A servo motor's connector box stands on a base plate, and the plate on the motor's housing. Both joints must keep out coolant and oil. Please find one seal that fits either; two per motor, 3,000 a year.

Datum is the common centre of the joints. Box and plate are 68 square. The housing is flat only to 27 either side of the centreline; grooves begin there. Four M4 screws lie on a 60 mm square, outside the sealed space, with 4.5 mm holes. Four more, on a 30 mm square in 8 mm counterbores, lie inside it, as do a cable bush 27 across and an earth lug reaching 22 from the centre. The box's cavity is 44.4 wide at its foot and reaches 24 forward of the centre. When the screws are tight, the joints stand 0.8 mm apart.

Oil and coolant point to NBR. The shape is flat, so one stroke of a steel-rule die cuts it from 1 mm sheet, and the 0.8 mm joint squeezes it by a fifth.

The window is 46 square. It clears the earth lug by 1 mm and the inner screws by more, and on the housing it still leaves 4 mm of rubber on the flat before the grooves start. Between plate and box the band seals over more than 8 mm everywhere.

The outer screws need no sealing, so I cut the corners away round them instead of punching holes: each notch comes 6.25 in from the edges and follows the screw hole. That leaves no thin loops of rubber to tear. The outline is symmetrical, so it can't be laid in the wrong way round.

CAD program (CadQuery, mm):

```python
"""Box gasket."""

import cadquery as cq

CLEARANCE = {2.5: 2.9, 3: 3.4, 4: 4.5, 6: 6.6}
GASKET_T = 1
FOOT = 68
BOX_SCREW_SPAN = 60
BOX_M = 4
WINDOW = 46
WINDOW_R = 4
GASKET_NOTCH = FOOT - BOX_SCREW_SPAN + CLEARANCE[BOX_M]


def square(span):
    return [(x * span / 2, y * span / 2) for x, y in ((1, 1), (-1, 1), (-1, -1), (1, -1))]


window = cq.Workplane("XY").rect(WINDOW, WINDOW).extrude(GASKET_T).edges("|Z").fillet(WINDOW_R)

# notches round the screws
notches = (
    cq.Workplane("XY")
    .pushPoints(square(FOOT))
    .rect(GASKET_NOTCH, GASKET_NOTCH)
    .extrude(GASKET_T)
    .edges("|Z")
    .fillet(CLEARANCE[BOX_M] / 2)
)

gasket = cq.Workplane("XY").rect(FOOT, FOOT).extrude(GASKET_T).cut(window).cut(notches)

result = gasket
```
